A plastic energy chain brings hoses to a drill's moving carriage. Its lower run needs a trough beside the mast, 20 a year.

Requirements, with lengths from the trough's front end:
- Chain: 470 wide and 80 high. It must be guided sideways over at least the first 1.6 m and runs out freely at the rear.
- The chain's fixed bracket stands on the floor and is held from below by two M8 screws, 220 apart, 65 from the front end.
- It rests on two arms, 40 wide, at 470 and 1475, and on a 30 mm pipe under the first 110.
- Load: 60 kg of chain, hoses and tray, shaken in travel.
- Cuttings and water fall in.

The chain needs a floor and two low walls, so the tray is a channel folded from 3 mm DC01: two bends with 4 inside radius, both the same way, over 1760 mm of length.

It is 496 wide outside and 490 inside, which gives the chain 10 on each side. The walls are 70 high. They guide the chain and also make the sheet stiff: over the 1005 mm between the arms, 60 kg spread along the tray bends it with 42 Nm, only 5 MPa.

The ends stay open. At the rear the chain runs out there, and water can drain. Two 9 mm holes near the front take the bracket's screws from below. There are no other holes, as the tray is welded to its arms and pipe. Paint keeps the rust off.

CAD program (FreeCAD, mm):

```python
"""Hose tray. Its front end lies at y = 1710 and its rear end at y = -50; the floor's underside is z = 0."""

import FreeCAD as App
import Part
from FreeCAD import Vector

CLEAR = {3: 3.2, 5: 5.5, 6: 6.6, 8: 9, 10: 11, 12: 13.5, 16: 17.5, 20: 22}
TRAY_W = 496
TRAY_Y = (-50, 1710)
LINK_L = 110
LOWER_LINKS = 19
UPPER_LINKS = 5
POST_Y = 50
LINK_START = POST_Y + (LOWER_LINKS - UPPER_LINKS) * LINK_L
ANCHOR_HOLES = [(x, -LINK_L / 2) for x in (-110, 110)]
TRAY_H = 70
SHEET_T = 3
BEND_R = 4


def trough(w, z, r):
    """A block of width w from z to the tray's top, its long bottom edges rounded with the radius r."""
    block = Part.makeBox(w, TRAY_Y[1] - TRAY_Y[0], TRAY_H - z, Vector(-w / 2, TRAY_Y[0], z))
    bends = [e for e in block.Edges
             if abs(e.CenterOfMass.z - z) < 1e-6 and abs(abs(e.CenterOfMass.x) - w / 2) < 1e-6]
    return block.makeFillet(r, bends)


tray = trough(TRAY_W, 0, BEND_R + SHEET_T).cut(trough(TRAY_W - 2 * SHEET_T, SHEET_T, BEND_R))
holes = [Part.makeCylinder(CLEAR[8] / 2, SHEET_T + 2, Vector(x, LINK_START - y, -1)) for x, y in ANCHOR_HOLES]

result = tray.cut(holes)
Part.show(result)
```
